Where a robot's upper arm meets a joint, a ring of screw heads lies open, and people work beside it. A cover is wanted, two per robot and 6,000 a year. Zero is the joint's face, 118 mm across. On it sits a metal flange of 111 mm diameter and 6 mm height, with screw heads up to 10 mm height and 106 mm diameter. A 90 mm tube rises from the flange; it is free up to 60 mm. The cover is slid along the tube before the joint goes on, and must come back for service without tools. It carries no load, but sees wiping, splashes and the odd knock.

Fitting without tools calls for something that grips by itself. EPDM rubber does that and stands up to wiping and splashes.

Both gripping diameters are moulded 2 % under size: 108.8 mm for the 111 mm flange and 88.2 mm for the 90 mm tube. A hollow skirt 11 mm high clears the screw heads. From there a cone runs up to a lip 2 mm high, which closes on the tube at 25 mm height, well inside the free length.

The skirt is about 4.6 mm thick, so a knock meets rubber before it meets a screw. The outside is moulded at 118 mm. Stretched over the flange it grows by about 2 mm and stands slightly proud of the joint, as a soft edge.

Inside, all diameters shrink towards the lip, so the mould's core draws out through the wide end.

The part in FreeCAD (millimetres):

```python
"""Arm band."""

import math
import FreeCAD as App
import Part
from FreeCAD import Vector

LEAD = 0.5  # lead-in chamfer
LARGE_R = 59
UPPER_R = 45
ARM_FLANGE_R = 55.5
BAND_STEP, BAND_HEIGHT, BAND_LIP = 11, 25, 2
BAND_GRIP = 0.98  # the rubber is moulded under size


def broken(profile):
    """The corners of a profile; a third number is the chamfer there."""
    corners = []
    for before, (r, z, *size), after in zip([profile[-1], *profile], profile, [*profile[1:], profile[0]]):
        if not size:
            corners.append((r, z))
            continue
        for other in (before, after):
            share = size[0] / math.dist((r, z), other[:2])
            corners.append((r + (other[0] - r) * share, z + (other[1] - z) * share))
    return corners


def half_section(profile):
    points = [Vector(r, 0, z) for r, z in broken(profile)]
    return Part.Face(Part.makePolygon(points + points[:1]))


def arm_band_profile():
    skirt, lip = BAND_GRIP * ARM_FLANGE_R, BAND_GRIP * UPPER_R
    return [(skirt, 0, LEAD), (LARGE_R, 0), (LARGE_R - 0.3, BAND_STEP), (UPPER_R + BAND_LIP, BAND_HEIGHT), (lip, BAND_HEIGHT), (lip, BAND_HEIGHT - BAND_LIP), (skirt - 0.2, BAND_STEP)]


band = half_section(arm_band_profile()).revolve(Vector(0, 0, 0), Vector(0, 0, 1), 360)

result = band
Part.show(result)
```
